A fan-cooled heat sink has 27 upright plates under its base, 4.9 mm apart centre to centre, and this job is that plate. Together they shed 300 W, about 11 W each on average, into air at 7 m/s and up to 40 °C at the inlet. Reckon on a film coefficient of 40 W/m² K.

Heights count from the base's underside. The plate's top edge stands in a groove that runs the base's whole 235 mm length, with its floor 2 mm up. The groove is 1.4 ±0.15 mm clear between ribs. Each wall has two, 0.15 mm high, at 0.4 and 1.2 mm up. With the plate in, the 6063-T6 walls are pressed onto it, and lips close on it down to 0.6 mm below the underside. Heat must cross along the full length, and nothing may stand out past the base's ends.

The duct will close round the plates, at most 75 mm below the underside. Yearly need: 135,000.

The narrowest groove is 1.25 mm, so 1.2 mm sheet still drops in. I choose 1050-H14: it conducts at about 225 W/m K and is softer than the base, so the ribs print into it. Once pressed, the root measures 1.05 mm at the ribs and 1.35 mm between them, which keys it against pulling out.

The plate reaches 66.5 mm below the base. There it works at 0.71 of an ideal fin. Going to the full 75 mm would take 12% more metal for about 5% more heat.

At 135,000 a year, a die parts the plates from coil, one a stroke. The outline is a plain rectangle, 235 × 68.5 mm, the same either way round. The root corners stay square, so the joint runs the full length and ends flush with the base. The two free corners have a 3 mm radius, which takes off the sharp points.

CAD program (OpenSCAD, mm):

```openscad
// Fin. Origin in the middle, level with the base's underside.

$fn = 96;

LENGTH = 235;
FIN_THICK = 1.2;
FIN_HEIGHT = 66.5;  // from the base's underside to the tips
TIP_RADIUS = 3;
GROOVE_DEPTH = 2;  // from the base's underside
RIB_COUNT = 2;  // on each wall
RIB_PITCH = 0.8;
RIB_HEIGHT = 0.15;
LIP_HEIGHT = 0.6;  // down from the base's underside

swaged = true;

// A slot with the base's underside on y = 0: its mouth's points, then ribs, then the floor.
module ribbed_section(mouth, clear, floor_width) {
    ribs = [for (k = [0 : 2 * RIB_COUNT - 1])
        [clear / 2 + k % 2 * RIB_HEIGHT, (k + 1) * RIB_PITCH / 2]];
    wall = concat(mouth, ribs, [[floor_width / 2, GROOVE_DEPTH]]);
    polygon(concat(wall, [for (i = [len(wall) - 1 : -1 : 0]) [-wall[i][0], wall[i][1]]]));
}

// A fin's root as swaged: it bears the print of the ribs and keeps its mean thickness.
module root_section() {
    neck = [[FIN_THICK / 2, -LIP_HEIGHT], [FIN_THICK / 2, 0]];
    ribbed_section(neck, FIN_THICK - RIB_HEIGHT, FIN_THICK);
}

// The blade seen from its side, with rounded tips.
module blade_outline() {
    hull() {
        translate([-LENGTH / 2, TIP_RADIUS - FIN_HEIGHT])
            square([LENGTH, FIN_HEIGHT - TIP_RADIUS]);
        for (side = [-1, 1])
            translate([side * (LENGTH / 2 - TIP_RADIUS), TIP_RADIUS - FIN_HEIGHT])
                circle(TIP_RADIUS);
    }
}

module fin() {
    rotate([90, 0, 90])
        linear_extrude(FIN_THICK, center = true)
            blade_outline();
    rotate([90, 0, 0])
        linear_extrude(LENGTH, center = true)
            if (swaged)
                root_section();
            else
                translate([-FIN_THICK / 2, -LIP_HEIGHT])
                    square([FIN_THICK, LIP_HEIGHT + GROOVE_DEPTH]);
}

fin();
```
